Quantity: 500 a year. The part is a lever that passes steering motion from a robot's front linkage to its rear wheels, and it also has to end the steering's travel so that the servo's gears don't.

Its pivot is the datum, and angles are seen from above with the wheels straight. It turns on a fixed brass sleeve, 7.94 mm across and 2.4 mm long, with a groove 7.7 mm across in its lowest 0.5 mm, between a 12 mm flange below and an 18 mm post above. Rods join on clamped M5 screws 32 mm from the pivot, at 107° and -18°.

A second fixed sleeve of the same size stands 22 mm from the pivot at -90°. The lever must come to rest against it after turning +31.3° and -33.5°. The stalled servo can press it there with 410 N. The rod at 107° pushes with up to 315 N, about 165 N of it along the arm, 6.5 mm below the lever's lower face.

Since a fixed sleeve already stands beside the pivot, the lever can carry its own stop: a curved slot on a 22 mm radius whose ends meet the sleeve. The slot is 8.6 mm wide, so the sleeve runs free between the ends. Its end centres lie 63° apart, less than the 64.8° of travel because of that clearance. A 5 mm rim surrounds it. The sleeve's groove leaves 1.5 mm of the thickness to bear, so at 410 N the sleeve presses on the slot's end with about 34 MPa.

The 2.4 mm sleeve sets the thickness at 2 mm, leaving 0.4 mm of end play. The rod's 165 N along the arm, 7.5 mm off mid-thickness, bends the 14 mm arm to 130 MPa. The 268 N across the arm adds up to 77 MPa at its edge by the hub; with twist the arm sees about 275, which suits S355.

It is laser-cut. The pivot is reamed to 8 mm and the pin holes are drilled to 5.1 mm. Bores, seats and slot are masked from the powder coat, as paint there would wear off into play.

The model, in OpenSCAD:

```openscad
// Idler crank. The ends of its slot meet the stop's bush.

$fn = 96;

PLATE = 2;
M5_HOLE = 5.1;  // close and bare, as each M5 screw is a pivot's pin
AXLE_Y = 167;
KINGPIN_X = 93;
PIVOT_D = 8;
PIVOT_PLAY = 0.06;
ARM_LENGTH = 35;
CRANK_Y = 87;
SERVO_ARM = 22;  // the wheels turn about 0.6 degree for each degree of the servo, from lock to lock
IDLER_ARM = 32;
CRANK_SKEW = asin((SERVO_ARM + IDLER_ARM) / (2 * CRANK_Y));  // sets the cross link square to both cranks
SERVO_PINS = [-121, 180 - CRANK_SKEW];  // headings of the drag link's and the cross link's pin, wheels straight
IDLER_PINS = [107, -CRANK_SKEW];
STOP_R = 22;  // a fixed bush in a slot of the idler crank ends the steering's travel
STOP_HEADING = -90;
STOP_SLOT = 8.6;
STOP_RIM = 5;
CRANK_HUB_R = 15;
CROSS_LENGTH = round(20 * CRANK_Y * cos(CRANK_SKEW)) / 10;
LINK_EYE = 7;
STOP = 31;
BOTH = [1, -1];
eps = 0.01;

function polar(length, degrees) = length * [cos(degrees), sin(degrees)];

// The point at reach_a from a and reach_b from b that lies nearer to near.
function meet(a, reach_a, b, reach_b, near) =
    let (
        span = norm(b - a),
        way = (b - a) / span,
        along = (reach_a * reach_a - reach_b * reach_b + span * span) / (2 * span),
        across = sqrt(reach_a * reach_a - along * along),
        p = [for (side = BOTH) a + way * along + [-way[1], way[0]] * side * across]
    )
    norm(p[0] - near) <= norm(p[1] - near) ? p[0] : p[1];

function heading(way) = atan2(way[1], way[0]);

SERVO_AT = [0, -CRANK_Y];
IDLER_AT = [0, CRANK_Y];
KINGPIN = [KINGPIN_X, -AXLE_Y];  // front left

// The drag link's (0) or the cross link's (1) pin on the servo's crank.
function servo_pin(k, turn = 0) = SERVO_AT + polar(SERVO_ARM, SERVO_PINS[k] + turn);

function idler_pin(k, turn = 0) = IDLER_AT + polar(IDLER_ARM, IDLER_PINS[k] + turn);

DRAG_LENGTH = norm(KINGPIN + [0, ARM_LENGTH] - servo_pin(0));

// Turn of the idler from its middle when the front wheels are turned right by steer.
function idler_turn(steer) =
    let (
        servo = heading(meet(SERVO_AT, SERVO_ARM, KINGPIN + polar(ARM_LENGTH, 90 - steer), DRAG_LENGTH, servo_pin(0)) - SERVO_AT) - SERVO_PINS[0]
    )
    heading(meet(IDLER_AT, IDLER_ARM, servo_pin(1, servo), CROSS_LENGTH, idler_pin(1)) - IDLER_AT) - IDLER_PINS[1];

play = (STOP_SLOT - PIVOT_D + PIVOT_PLAY) / 2 / STOP_R * 180 / PI;
first = STOP_HEADING - idler_turn(-STOP) + play;
last = STOP_HEADING - idler_turn(STOP) - play;

// A hub, and an arm to the pin at each heading.
module crank_outline(arm, pins) {
    circle(CRANK_HUB_R);
    for (angle = pins)
        hull() {
            circle(LINK_EYE);
            translate(polar(arm, angle)) circle(LINK_EYE);
        }
}

// A round-ended slot along an arc about the origin.
module slot_arc(r, from, to, width) {
    n = $fn / 2;
    step = (to - from) / n;
    polygon(concat(
        [for (i = [0 : n]) polar(r, to) + polar(width / 2, to + 180 * i / n)],
        [for (i = [1 : n - 1]) polar(r - width / 2, to - i * step)],
        [for (i = [0 : n]) polar(r, from) + polar(width / 2, from + 180 + 180 * i / n)],
        [for (i = [1 : n - 1]) polar(r + width / 2, from + i * step)]
    ));
}

difference() {
    linear_extrude(PLATE)
        union() {
            crank_outline(IDLER_ARM, IDLER_PINS);
            slot_arc(STOP_R, first, last, STOP_SLOT + 2 * STOP_RIM);
        }
    translate([0, 0, -eps])
        linear_extrude(PLATE + 2 * eps) {
            for (angle = IDLER_PINS)
                translate(polar(IDLER_ARM, angle)) circle(d = M5_HOLE);
            slot_arc(STOP_R, first, last, STOP_SLOT);
            circle(d = PIVOT_D);
        }
}
```
